This pipe brings a vacuum pump's exhaust into an oil mist separator, and the whole can stands on it.

Heights are from the outer face of the can's floor. The lower end sits in a flange socket 89.3 mm across, whose bottom is 157 below. The pipe passes through an 89.3 hole in the floor. It ends 41 above, halfway through a 10 mm thick seat ring with the same hole, where a standpipe of 88.9 outside diameter carries on upward. A pressure gauge boss enters from one side, 83 below, with a spigot of 15. Flange, floor, seat and boss must be gas-tight on the pipe.

It carries 0.15 m3/s of air, water vapour and oil mist at 5 to 80 C, at no more than 30 m/s. The leak test is at 0.05 MPa. The separator weighs 31.5 kg, and 300 N may push sideways 577 above the datum. We need 600 a year.

The holes and the standpipe call for 88.9 tube. I use stock S235 tube with a 3.2 wall, which welds readily to its neighbours. The 82.5 bore has 5,350 mm2, so the gas moves at 0.15 / 0.00535 = 28 m/s, inside the limit of 30.

The pipe is sawn square to 198, which is 157 below the datum plus 41 above. Both ends stay plain, because the socket and the seat ring locate them.

One hole of 15.25 is drilled through one wall only, 74 from the lower end. It gives the gauge boss's spigot 0.25 of play, so the boss locates itself for welding.

That hole is also the weak point under the side load. Bending there is 300 x 660 / 17,800 mm3 = 11 MPa. Its edge roughly triples this to 33 MPa, far below the yield of 235. The outside is powder coated after welding.

The part in FreeCAD (millimetres):

```python
"""Inlet pipe, standing on z = 0 at its lower end, 157 below the outer face of the can's floor.

Sizes ending in _Z are heights from that face.
"""

import FreeCAD as App
import Part
from FreeCAD import Vector

HEAVY_T = 10
PIPE_D, PIPE_WALL = 88.9, 3.2
PIPE_BORE = PIPE_D - 2 * PIPE_WALL
FLANGE_T = 10
FLANGE_Z = -165
SOCKET_DEPTH = 2
PIPE_Z = FLANGE_Z + FLANGE_T - SOCKET_DEPTH
SPIGOT_HOLE = 15.25
GAUGE_Z = -83
SEAT_Z = 36
STANDPIPE_Z = SEAT_Z + HEAVY_T / 2
PIPE_L = STANDPIPE_Z - PIPE_Z


def ring(outside, bore, height):
    """A ring or tube standing on z = 0."""
    return Part.makeCylinder(outside / 2, height).cut(Part.makeCylinder(bore / 2, height))


part = ring(PIPE_D, PIPE_BORE, PIPE_L)
part = part.cut(
    Part.makeCylinder(SPIGOT_HOLE / 2, PIPE_D, Vector(0, 0, GAUGE_Z - PIPE_Z), Vector(0, 1, 0))
)

result = part
Part.show(result)
```
